A rebound hardness tester stands on this ring while a ball-tipped body is shot down through it. Heights are in mm above the work.

- Outside diameter 20 mm, as is usual for type D testers on flat work.
- It mounts on the guide tube: M10 x 0.5 outside thread from 2 to 6, tube end at 1.2, flange underside at 7.
- A collar with a 15.5 mm bore surrounds the flange. Its underside is at 5.7 and must stay untouched.
- The body has a 4.4 mm nose that steps out to 6.4 mm, 1.8 above the ball's tip. The ball must be able to reach 0.8 below the work's level; there the ring must stop the body.
- A 4 mm loading rod passes up through it.
- Users remove it by hand to clean the bore.
- Shot into the air: an estimated 650 N from the body.
- Push on the tester: 100 N, up to 6 mm off the axis.
- 1,200 a year.

The ring has to let the ball through yet catch the body. A 5 mm hole clears the nose by 0.3 mm a side and still overlaps the 6.4 mm step by 0.7 mm. The step sits 1.8 mm above the tip and the ball must reach 0.8 mm below the face, so the lip can be only 1 mm thick.

That lip decides the material. As a cantilever from the thread undercut it sees 650 × 2.25 / (π × 10.2) × 6 = 274 MPa, about the yield of 6061. I use 7075-T6, turned and black anodised.

A 12 mm neck rises inside the collar and seats on the flange, while the wide part stops 0.2 mm below the collar. The neck also gives the thread its full 4 mm of engagement. A 1 mm undercut lets the threading tool run out above the lip.

After its 0.5 mm chamfer the face is 19 mm across. It reaches 9.5 mm from the axis, so a push 6 mm off centre does not tip the tester.

The model, in build123d:

```python
"""Support ring. Its lip keeps the impact body in the tube; its neck lengthens the thread and seats on the tube's flange."""

from build123d import *

COIL_Z = 11
COIL_H = 4
FOOT_T = 0.8
FLANGE_T = 1.2
FLANGE_TOP = COIL_Z - COIL_H / 2 - FOOT_T
FLANGE_Z = FLANGE_TOP - FLANGE_T
RING_D, RING_H, RING_ROUND, RING_CHAMFER = 20, 5.5, 0.8, 0.5
RING_THREAD, RING_NECK_D, UNDERCUT_D, UNDERCUT_L, LIP_D, LIP_H = 10, 12, 10.2, 1, 5, 1  # M10 x 0.5


def section(*corners):
    """The half section of a round piece, from corners (diameter, z)."""
    with BuildSketch(Plane.XZ) as face:
        Polygon(*[(d / 2, z) for d, z in corners], align=None)
    return face.sketch


def rims(piece, *circles):
    """The round edges at (diameter, z)."""
    edges = piece.edges().filter_by(GeomType.CIRCLE)
    return [e for e in edges for d, z in circles if abs(2 * e.radius - d) + abs(e.arc_center.Z - z) < 0.001]


d = RING_D

with BuildPart() as ring:
    revolve(section((LIP_D, 0), (d, 0), (d, RING_H), (RING_NECK_D, RING_H), (RING_NECK_D, FLANGE_Z), (RING_THREAD, FLANGE_Z),
                    (RING_THREAD, LIP_H + UNDERCUT_L), (UNDERCUT_D, LIP_H + UNDERCUT_L), (UNDERCUT_D, LIP_H), (LIP_D, LIP_H)), Axis.Z)
    fillet(rims(ring, (d, RING_H)), RING_ROUND)
    chamfer(rims(ring, (d, 0)), RING_CHAMFER)

result = ring.part
```
